- Keeps a ball bearing from walking out of its cover behind a robot joint's gear unit.
- Datum: the cover's outer face, on the bearing's axis. The cover is 70 mm across.
- The bearing is 35 × 47 × 10 mm, its outer ring flush with the datum face. The inner ring, up to 41 mm across, turns, as does a 38 mm pulley hub that passes through.
- Four M3 screws, with heads 1.65 mm high, pass through the cover on a 62 mm circle.
- The pulley's flange, 48 mm across, turns 2.5 mm above the datum face. A belt runs across, its near edge 3.7 mm above the datum face when it lies against that flange; heights may vary by 0.3 mm.
- The cover takes the belt's pull; only small axial pushes remain.
- 300 a year.

The belt sets the thickness. A 1 mm ring plus 1.65 mm screw heads leaves 3.7 − 2.65 = 1.05 mm under the belt, enough for the 0.3 mm of scatter. A 2 mm ring would leave 0.05. The pulley's flange turns 1.5 mm above the 1 mm ring, and over 4 mm inside the screw heads.

The bore is 43 mm. It holds the outer ring by 2 mm all round, stays 1 mm clear of the turning inner ring, and passes the hub with 2.5 mm to spare.

Outside, it matches the cover's 70 mm and shares its four screws through 3.4 mm holes, so it adds no fasteners.

With only light axial pushes to bear, plain DC01 sheet is enough. It is laser cut, tumbled to take off burrs that could reach the bearing, and zinc plated.

The model, in CadQuery:

```python
"""J4 bearing retainer."""

import cadquery as cq

# on the bearing's axis, in the cover's outer face; z points away from the cover
CLEARANCE = {3: 3.4, 4: 4.5, 5: 5.5, 6: 6.6, 10: 11}
BEARING_OD = 47
BEARING_LEDGE = 2
# the cover's diameter, and its bolt circle
COVER = 70
SCREWS = 62
LIP_T = 1

retainer = (
    cq.Workplane("XY")
    .circle(COVER / 2)
    .circle(BEARING_OD / 2 - BEARING_LEDGE)
    .polarArray(SCREWS / 2, 45, 360, 4)
    .circle(CLEARANCE[3] / 2)
    .extrude(LIP_T)
)

result = retainer
```
